- Carries one end of a slow axle in a magnetic crawler that works in abrasive slurry.
- Datum: the outer face of the housing wall. The wall is 7 mm thick, with a 23 mm H7 bore.
- The axle journal is 11.95 mm across. It runs from a 15 mm shoulder, 16.2 mm inside the datum, to 1 mm outside it.
- A wheel sleeve turns with the axle. Its end lies 8.5 mm inside the datum and has a recess 18.5 mm across, whose floor is 16.5 mm inside.
- Load: about 600 N radial in steady work and 1.2 kN at the peak, at 3 rpm, both ways. It also limits the axle's end float.
- Grease must stay in and grit out for the life of the bush.
- 600 a year.

The wall gives only 7 mm of length, so I let the bush reach on into the wheel sleeve. An 18 mm nose enters the 18.5 mm recess and ends 16 mm inside the wall face. That leaves 0.2 mm to the axle's shoulder.

Between the seal grooves 8.5 mm of plain bore remains: 1,200 / (12 × 8.5) = 12 MPa at the peak. Greased phosphor bronze carries that at under 2 mm/s.

The 12 mm bore has an O-ring groove near each end, 14.4 mm across. It squeezes a 1.5 mm ring to about 1.2 mm on the journal. A shallow groove midway stores grease between the two rings.

The seat is 0.04 mm over the housing bore and is pressed in. A 26 mm flange, 1.5 mm thick, stops it at the wall face. All of it is round about one axis, so it is turned from bar.

The part in CadQuery (millimetres):

```python
"""Axle bush. An O-ring at each end shuts the grease in and the slurry out; z = 0 is under the flange."""

import cadquery as cq

EDGE = 0.5  # lead-in chamfer of shafts and bores
PRESS = 0.04  # interference of a bronze bush
JOURNAL_D = 12
BUSH_FLANGE_D, BUSH_FLANGE_T = 26, 1.5
AXLE_BORE = 23
BUSH_SEAT_L = 8
BUSH_NOSE_D = 18
BUSH_L = 16
O_GROOVE = (14.4, 2)
O_RING_AT = (1, 13.5)
GREASE_GROOVE = (13, 2)


def half_section(points):
    """The sketch of a turned piece: (radius, z) points in the XZ plane."""
    return cq.Workplane("XZ").polyline(points).close()


BUSH_GROOVES = [(O_GROOVE, -at) for at in O_RING_AT] + [(GREASE_GROOVE, -sum(O_RING_AT) / 2)]

r, nose, R, flange, lip = JOURNAL_D / 2, BUSH_NOSE_D / 2, (AXLE_BORE + PRESS) / 2, BUSH_FLANGE_D / 2, 0.3
bush = half_section([
    (r + lip, -BUSH_L), (nose - EDGE, -BUSH_L), (nose, EDGE - BUSH_L), (nose, -BUSH_SEAT_L),
    (R - EDGE, -BUSH_SEAT_L), (R, EDGE - BUSH_SEAT_L), (R, 0), (flange, 0),
    (flange, BUSH_FLANGE_T - EDGE), (flange - EDGE, BUSH_FLANGE_T),
    (r + EDGE, BUSH_FLANGE_T), (r, BUSH_FLANGE_T - EDGE), (r, lip - BUSH_L),
]).revolve(360, (0, 0, 0), (0, 1, 0))
for (d, width), z in BUSH_GROOVES:
    bush = bush.cut(cq.Workplane("XY", origin=(0, 0, z - width / 2)).circle(d / 2).extrude(width))

result = bush
```
